Three of these hold a resolver's stator in its seat once it has been turned to zero, which makes 30,000 a year. Each is pulled down by an M2 screw, tightened to 0.2 N m, at 13.2 mm from the motor's axis; towards the axis lies the resolver's collar with its edge at 11 mm and a taller body from 10 mm inwards, and away from it a ledge at the collar's height from 15.4 mm to a round wall at 16.3 mm, while the plate between the two is 0.5 mm lower. Tightening must not swing the part round.

The screw pulls with about 0.2 / (0.2 × 0.002) = 500 N. Collar edge and ledge both lie 2.2 mm from it, so a flat strap across them puts half, 250 N, on the collar.

The strap is 5.9 mm long and 5.5 mm wide. Its nose ends at 10.1 mm, just short of the resolver's body, and its heel at 16.0 mm, just short of the wall. If the screw drags it round, a heel corner meets the wall and stops it.

Bending is worst beside the 2.4 mm hole, where 3.1 mm of width is left. Taking the head's pressure as 1 mm off centre, 250 × 1.2 / (3.1 × 1² / 6) gives about 580 MPa. That asks for spring steel, so I use 1 mm 301 strip.

It has no bends. One stroke of a compound die pierces and blanks it, and tumbling takes off the burr. It fits either face up.

The part in build123d (millimetres):

```python
"""Cleat. A strap clamp. Its nose, toward -x, lies on the resolver's collar and its heel on the end bell's step, clear of the plate between them,
so half of the screw's force presses the collar on its seat. The cavity's wall keeps the heel from turning.
The origin is on the screw's axis, 13.2 mm from the motor's axis, which lies toward -x."""

from build123d import *

M2_CLEAR = 2.4
CLEAT_T, CLEAT_W, CLEAT_NOSE, CLEAT_HEEL, CLEAT_R = 1, 5.5, 3.1, 2.8, 0.5

with BuildPart() as cleat:
    with BuildSketch():
        with Locations(((CLEAT_HEEL - CLEAT_NOSE) / 2, 0)):
            RectangleRounded(CLEAT_NOSE + CLEAT_HEEL, CLEAT_W, CLEAT_R)
        Circle(M2_CLEAR / 2, mode=Mode.SUBTRACT)
    extrude(amount=CLEAT_T)

result = cleat.part
```
